- Stops plates and glasses sliding on the trays of a serving robot that brakes and turns. Staff lift it out to wash it.
- Datum: the tray's middle, on its floor.
- The floor is flat, with screw heads sunk flush. The rim's inner face is 201.8 mm in radius, cut by a straight side 168.8 mm from the middle, with corners of about 27 mm radius between. A 1.5 mm round runs where floor meets rim.
- The rim is 13 mm high, with a finger notch 46 mm wide on each side.
- Load: 10 kg of crockery, some of it hot.
- Spilled drinks should not spread under the dishes.
- Food contact, dishwasher.
- 6,000 a year.

Food contact, hot plates, grip and a dishwasher all point to food-grade silicone. It is transfer moulded from the middle of the underside, so the mark stays out of sight.

The mat follows the tray's outline about 4 mm inside the rim. Silicone grows about 0.03% a kelvin, so hot plates or a dishwasher that warm it by 40 K add 2.4 mm to its radius. That leaves 1.6 mm to the rim, and the edge still lies clear of the round at the rim's foot, by 0.1 mm. A mat only 1.6 mm inside the rim would clear the round when cool, but a warm one would be 0.8 mm too large and rise in waves. It is just laid in, and fingers reach its edge through the notches.

The sheet is 1.6 mm thick, soft enough to peel up. On it stand concentric ribs 6 mm high at 9 mm pitch, 4 mm wide at the root and 2.4 mm at the top, so they release from the mould and leave 5 mm between them for a brush or the dishwasher's spray. Dishes stand on the ribs. Ribs 0.7 mm high would take half the silicone, but their complete rings would hold only about 37 ml, and none more than 4 ml. That is enough for drips, but a spilled glass of 200 ml would flood them and spread under the dishes. Ribs of 6 mm make room for about 325 ml and leave 5 mm of rim above them; the mat then weighs about 0.5 kg. A channel 10 mm wide runs from side to side through every complete ring but the outermost, so that the drink levels out below the dishes: 200 ml stands 4 mm deep, and 1.6 mm deeper at the low side where the floor falls by 1%. Drink that lands outside the outermost complete ring is not held: it runs off the mat and out through the finger notches. Braking remains a miss: at only 0.5 m/s² the drink rises by 8 mm at the front and comes over the ribs, so full glasses must travel on a tray of their own. Rings, unlike straight ribs, present an edge to a plate in the tray's middle whichever way it slides. Further out, a glass that slides along the rings meets no edge, and only the silicone's friction holds it. Near the straight side the ribs stop short of the edge.

The part in build123d (millimetres):

```python
"""Tray mat."""

from build123d import *

TRAY_R = 205
TRAY_FLAT = 172
MAT_T, MAT_INSET, MAT_RIB_H, MAT_RIB_PITCH = 1.6, 7.2, 6, 9  # the inset leaves room to grow when warm
MAT_CHANNEL = (315, 10)  # lets a spill level out; it ends inside the outermost complete rib, which holds the drink
FROM_BELOW = (Align.CENTER, Align.MIN)


def across(y, way=-1):
    """The upright plane at y that looks forward (-1) or back (1); its second axis points up."""
    return Plane((0, y, 0), x_dir=(-way, 0, 0), z_dir=(0, way, 0))


def outline(plane, *corners):
    """A closed outline through corners (u, v); a third number rounds that corner."""
    with BuildSketch(plane) as sketch:
        Polygon(*(corner[:2] for corner in corners), align=None)
        for u, v, *radius in corners:
            if radius and radius[0]:
                fillet(sketch.vertices().sort_by_distance((u, v, 0))[0], radius[0])
    return sketch.sketch


def tray_outline(plane, inset):
    with BuildSketch(plane) as sketch:
        Circle(TRAY_R - inset)
        with Locations((0, inset - TRAY_FLAT)):
            Rectangle(3 * TRAY_R, 3 * TRAY_R, align=FROM_BELOW, mode=Mode.INTERSECT)
        fillet(sketch.vertices().filter_by(lambda corner: corner.Y < -1), 30 - inset)
    return sketch.sketch


with BuildPart() as mat:
    extrude(tray_outline(Plane.XY, MAT_INSET), MAT_T)
    with BuildPart():  # ribs
        for r in range(2 * MAT_RIB_PITCH, TRAY_R - 8, MAT_RIB_PITCH):
            revolve(outline(Plane.XZ, (r - 2, MAT_T), (r + 2, MAT_T), (r + 1.2, MAT_T + MAT_RIB_H), (r - 1.2, MAT_T + MAT_RIB_H)), Axis.Z)
        Box(*MAT_CHANNEL, 4 * MAT_RIB_H, mode=Mode.SUBTRACT)
        split(bisect_by=across(MAT_INSET + 0.6 - TRAY_FLAT, 1), keep=Keep.TOP)

result = mat.part
```
